Design the lever that pulls a drive tray into its server, pushes it out and serves as its handle. Datum: hinge axis at mid-height; x along the shut lever, y rearward, in mm.

- Pin: 3 mm. Hubs fit between lugs at z ±6.1 and ±10.8.
- Bezel edges around the lever, z ±10.8 to ±12.8: the outer lugs, of radius 5.5 about the pin, slope back at 45° along x − y = 7.8 to an edge at y 5. From x 72.8 that edge slopes forward at 45° along x + y = 77.8, past the lever's tip.
- Cage lip: y −2.7 to 2.5, inner edge at x −5.95. Behind it, cut-outs at z ±6 to ±11 reach x −10.7. Resistance is 67 N.
- Open at 45°, nothing behind the lip may pass x −5.75. A wall at x 10.7, reached through slots at z ±6.1 to ±11, ends the swing.
- Latch hook: 6 high, holding face at y −1.7, reaching from x 83.1 in to 81.6 and forward to y −4.1.
- Front limit: y −8.7.

The hand pulls 100 N at x 75, shut or open, and closes with under 20 N. Cooling air, 0.8 l/s, passes through it. V-0; 200,000 a year.

Pulling against 67 N about 6 mm from the pin, with a light hand, calls for a long lever: 84 mm from pin to tip. It's moulded in PBT-GF30 V0 with a 1.6 mm face.

Two hub plates, 4.2 mm thick, each carry heel, claw and tail in one piece, so the cage's forces cross no joint. Heel and claw leave a 5.5 mm throat for the 5.2 mm lip, with 2 mm corner radii. At 45° the claws have swung inside the body's width. Flat lands on the tails then meet the stop wall.

At the tip, an end wall has a window for the hook. A locked pull puts about 100 N on its 2.4 × 1.9 mm bar: 52 MPa as a beam fixed at both ends, more in the 0.8 mm corners. Sloping corners, 4 × 1.5 mm, guide the tip home.

The lever covers the air inlet, so it has 95 vents, 2.8 mm square at 3.85 mm pitch. That leaves ribs of about 1 mm.

CAD program (FreeCAD, mm):

```python
"""Lever."""

import FreeCAD as App
import Part
from FreeCAD import Vector
from math import radians, tan

HEIGHT = 26.6
DRAFT = 0.5
CORNER_R = 0.5
BROW_Y = -13.5
MITRE_X = 26.3
PIVOT = Vector(-46.5, -18.5, 0)
LUG_R = 5.5
PIN_D = 3
LATCH_AT = Vector(35.4, -13, 0)
STOP_X = -35.8
FACE_Y = -7.5
FACE_T = 1.6
HEEL_X = -6.8
TIP_X = 84
BACK_Y = FACE_Y + FACE_T
LEVER_H, FLANGE_Y, HUB_H, HUB_T, SEAM, TIP_SEAM = 12.7, 1.7, 10.65, 4.2, 0.3, 0.5
VENT, VENT_PITCH, VENTS, VENT_X = 2.8, 3.85, (19, 5), 44.5
DIMPLE_D, DIMPLE_DEEP, EDGE_BREAK = 2.6, 0.4, 0.3
HUB_R, HUB_X, RIB_T, RIB_L = 4.2, 5, 1.5, 32
FLANGE_H = HUB_H - 0.1  # half height between the flanges, so that the drafted ribs are one with them
HEEL_Y, THROAT_R = -3, 2  # heel and claw take the cage's lip, 5.2 wide, between them
CLAW_X, CLAW_Y, CLAW_TIP = -10.2, 2.5, 1.3
TAIL_ROOT, TAIL_LEFT, TAIL_Y, TAIL_R, TAIL_LAND, TAIL_RELIEF = (-3.3, 10), -2.5, 16.2, 16, 1.4, 0.6
CATCH_X, CATCH_T, CATCH_BAR, CATCH_H, CATCH_R, LEAD_IN = 82.8, 1.9, 2.4, 3.8, 0.8, (4, 1.5)
RUN = 0.2  # play of moulded pieces on their pins
HOOK_Y = -7.2
CATCH_Y = LATCH_AT.y + HOOK_Y + 0.05 - PIVOT.y  # the lever's face that the hook holds


def pad(x0, x1, z0, z1, y0, y1, draft=DRAFT):
    """A block or cut that narrows from y0 to y1."""
    d = abs(y1 - y0) * tan(radians(draft))
    if y0 < y1:
        return Part.makeWedge(x0, y0, z0, z0 + d, x0 + d, x1, y1, z1, z1 - d, x1 - d)
    return Part.makeWedge(x0 + d, y1, z0 + d, z0, x0, x1 - d, y0, z1 - d, z1, x1)


def polygon(points):
    """A flat face with the given corners."""
    return Part.Face(Part.makePolygon(points + points[:1]))


def nearest_edge(shape, point):
    """The edge whose middle is nearest to the point."""
    return min(shape.Edges, key=lambda e: e.CenterOfMass.distanceToPoint(point))


def catch_window():
    """The window in the lever's end wall that the hook enters."""
    window = Part.makeBox(
        CATCH_T + 1.2, CATCH_Y - BACK_Y - 1.2, 2 * CATCH_H, Vector(CATCH_X - CATCH_T - 0.2, BACK_Y + 1.2, -CATCH_H)
    )
    return window.makeFillet(CATCH_R, [e for e in window.Edges if e.BoundBox.XLength > 1])


mitre = MITRE_X + BROW_Y - PIVOT.x - PIVOT.y - TIP_SEAM * 2 ** 0.5  # x + y along the seam at the tip
seam = (LUG_R + SEAM) * 2 ** 0.5  # x - y along the seam at the lug
stop = (STOP_X - PIVOT.x - 0.05) * 2 ** 0.5  # x + y along the land at each tail's tip, which lies on the bezel's wall when open
edge, land = stop - TAIL_RELIEF, TAIL_Y - TAIL_LAND
tooth = BROW_Y - TIP_SEAM - 0.2 - PIVOT.y
catch_y = CATCH_Y + CATCH_BAR

# face and flanges
outline = polygon([
    Vector(x, y, -HEIGHT) for x, y in [
        (HEEL_X - 1, FACE_Y - 1), (mitre - FACE_Y + 1, FACE_Y - 1), (mitre - tooth, tooth), (mitre - tooth - 0.8, tooth),
        (mitre - 2 * tooth - 0.8 + FLANGE_Y, FLANGE_Y), (seam + FLANGE_Y, FLANGE_Y), (seam + BACK_Y, BACK_Y), (-HUB_R, BACK_Y),
        (HEEL_X - 1, BACK_Y - 0.4),
    ]
]).extrude(Vector(0, 0, 2 * HEIGHT))
cavity = pad(HEEL_X - 5, TIP_X + 5, -FLANGE_H, FLANGE_H, tooth, BACK_Y)
cavity = cavity.makeFillet(CORNER_R, [e for e in cavity.Edges if e.CenterOfMass.y < tooth - 1])
lever = (
    pad(HEEL_X, TIP_X, -LEVER_H, LEVER_H, FACE_Y + EDGE_BREAK, FACE_Y, 45)
    .fuse(pad(HEEL_X, TIP_X, -LEVER_H, LEVER_H, FACE_Y + EDGE_BREAK, tooth))
    .cut(cavity)
    .common(outline)
)

# two hub plates, each with a heel, a claw, a tail, and a rib that runs out under its flange
plate = polygon([
    Vector(x, y, 0) for x, y in [
        (HEEL_X + 0.05, BACK_Y - 0.5), (RIB_L, BACK_Y - 0.5), (RIB_L + BACK_Y - FLANGE_Y, FLANGE_Y), (edge - FLANGE_Y, FLANGE_Y),
        (stop - land + 0.1, edge - stop + land - 0.1), (stop - land, land), (stop - TAIL_Y, TAIL_Y), (TAIL_LEFT, TAIL_Y), TAIL_ROOT,
        (CLAW_X + 0.1, CLAW_Y + CLAW_TIP), (CLAW_X, CLAW_Y + 0.05), (-HUB_R, CLAW_Y - 0.05), (-HUB_R, HEEL_Y), (HEEL_X + 0.1, HEEL_Y - 0.2),
    ]
]).extrude(Vector(0, 0, HEIGHT))
for (x, y), radius in (((edge - FLANGE_Y, FLANGE_Y), TAIL_R), ((-HUB_R, CLAW_Y), THROAT_R), ((-HUB_R, HEEL_Y), THROAT_R), ((HEEL_X, HEEL_Y), EDGE_BREAK)):
    plate = plate.makeFillet(radius, [nearest_edge(plate, Vector(x, y, HEIGHT / 2))])
hub = (
    pad(CLAW_X - 1, HUB_X, HUB_H - HUB_T, HUB_H, BACK_Y - 0.5, TAIL_Y)
    .fuse(pad(0, RIB_L, HUB_H - RIB_T, HUB_H, BACK_Y - 0.5, TAIL_Y))
    .common(plate)
    .cut(Part.makeCylinder((PIN_D + RUN) / 2, HEIGHT))
)
lever = lever.fuse(hub).fuse(hub.mirror(Vector(0, 0, 0), Vector(0, 0, 1)))

# end wall with the catch; its sloping corners lead the lever's tip into the bezel
wall_y, slope = catch_y - BACK_Y, tan(radians(DRAFT))
top_h = HUB_H - wall_y * slope - LEAD_IN[1]
foot_h = top_h + wall_y * (LEAD_IN[1] / LEAD_IN[0] + slope)
lead_in = polygon([
    Vector(0, BACK_Y, -foot_h), Vector(0, catch_y, -top_h), Vector(0, catch_y, top_h), Vector(0, BACK_Y, foot_h)
]).extrude(Vector(TIP_X, 0, 0))
wall = pad(CATCH_X - CATCH_T, CATCH_X, -HUB_H, HUB_H, BACK_Y, catch_y).common(lead_in)
wall = wall.makeChamfer(0.6, [nearest_edge(wall, Vector(CATCH_X, catch_y, 0))])
lever = lever.fuse(wall).cut(catch_window()).removeSplitter()

# vents and dimple
vents = []
for i in range(VENTS[0]):
    for j in range(VENTS[1]):
        x = VENT_X + (i - (VENTS[0] - 1) / 2) * VENT_PITCH
        z = (j - (VENTS[1] - 1) / 2) * VENT_PITCH
        vents.append(pad(x - VENT / 2, x + VENT / 2, z - VENT / 2, z + VENT / 2, BACK_Y, FACE_Y, 1))
dimple = Part.makeCone(
    DIMPLE_D / 2, DIMPLE_D / 2 - DIMPLE_DEEP * tan(radians(60)), DIMPLE_DEEP, Vector(0, FACE_Y, 0), Vector(0, 1, 0)
)
result = lever.cut(vents).cut(dimple)
Part.show(result)
```
